- Root rib of a wing panel's nose, ahead of the main spar. It holds the skins to shape where the panel meets the fuselage fairing.
- Datum: the control surface's hinge line; distances count forward. The chord is 880 mm.
- Spar: flat front face at 352 mm, about 108 mm high here.
- Leading edge at 704 mm. A metal strap lines the inside of the nose back to about 688 mm.
- Skins: 0.6 mm above, 0.8 mm below. The wing's profile is supplied; at the spar the room between them is about 128 mm high.
- No cable or hose passes here.
- Load: about 1 kN of air load at 2.5 g, passed to the spar.
- Damp, and -30 to +40 °C.
- Each aircraft has four panels, so 48 a year.

With 1 kN to carry, stiffness against the skins matters more than strength. I cut the rib by laser from 6 mm plywood and seal it. Its 6 mm edge gives the thin skins a land for glue, where metal of the same mass would be a knife edge or need bent flanges.

The outline follows the inside of both skins, less 0.1 mm for glue. It stops at 352 mm against the spar and at about 688 mm behind the strap. The joint to the spar is about 108 by 6 mm, so 1 kN shears the glue with 1.5 MPa.

Three holes of 62 mm save mass. They sit slightly above the chord line, where the section is centred, and leave about 23 mm of wood above and below the foremost and 33 mm between them. The same piece turned over serves the other hand.

CAD program (CadQuery, mm):

```python
"""Nose rib 1. x runs aft from the hinge line, so all of the rib lies at negative x; y runs up from the chord line."""

import math
import cadquery as cq

UP = 1
DOWN = -1
BOND, PARTING = 0.1, 0.09  # glue line; how far each of two skins that are bonded edge to edge stays off their joint
PANEL, ROOT_CHORD, TIP_CHORD, HINGE = 4660, 880, 585, 0.8
UPPER_FOIL, LOWER_FOIL = (0.236, 0.05, -0.15), (0.165, -0.06, 0.098)  # 15% thick
WING_WALL = {UP: 0.6, DOWN: 0.8}
SHROUD = -12  # where the wing skins end
SPAR_X = -330
WEB = 2
CAP = 6
TONGUE = 15
SPAR = WEB + 2 * CAP + 2 * TONGUE


def steps(a, b, n): return [a + (b - a) * k / (n - 1) for k in range(n)]


def foil(shape, xi):
    """Half thickness of an aerofoil of chord 1."""
    return math.sqrt(xi) * (1 - xi) * (shape[0] + shape[1] * xi + shape[2] * xi * xi)


def chord(s): return ROOT_CHORD + (TIP_CHORD - ROOT_CHORD) * s / PANEL


def wing_foil(side, xi): return side * foil(UPPER_FOIL if side == UP else LOWER_FOIL, xi)


def wing_point(side, s, u):
    c = chord(s)
    xi = (HINGE + SHROUD / c) * u * u
    return c * (xi - HINGE) + c * 0.008 * u * (1 - u) ** 4, c * wing_foil(side, xi) + side * PARTING * (1 - u) ** 8


def inset(side, s, u, depth):
    """The point that lies depth under the surface, in the section at s."""
    x, y = wing_point(side, s, u)
    (xa, ya), (xb, yb) = wing_point(side, s, u - 1e-4), wing_point(side, s, u + 1e-4)
    reach = side * depth / math.hypot(xb - xa, yb - ya)
    return x + (yb - ya) * reach, y - (xb - xa) * reach


s = 3
thickness = 6
nose = -HINGE * chord(s)
d = min(0.07 * chord(s), (SPAR_X - nose) / 3.5)
holes = [(x, 0.012 * chord(s)) for x in steps(nose + 110, SPAR_X - 75, 3)]
front = nose + 0.014 * chord(s) + 4
rear = SPAR_X - SPAR / 2 - BOND

# The room inside the skins
upper, lower = (
    [inset(side, s + thickness / 2, u, WING_WALL[side] + BOND) for u in steps(0.012, 1, 41)]
    for side in (UP, DOWN)
)

rib = (
    cq.Workplane("XY")
    .spline(upper[::-1])
    .lineTo(*lower[0])
    .spline(lower[1:], includeCurrent=True)
    .close()
    .pushPoints(holes)
    .circle(d / 2)
    .extrude(thickness / 2, both=True)
)

between = (
    cq.Workplane("XY")
    .box(rear - front, 300, 2 * thickness, centered=(False, True, True))
    .translate((front, 0, 0))
)

result = rib.intersect(between)
```
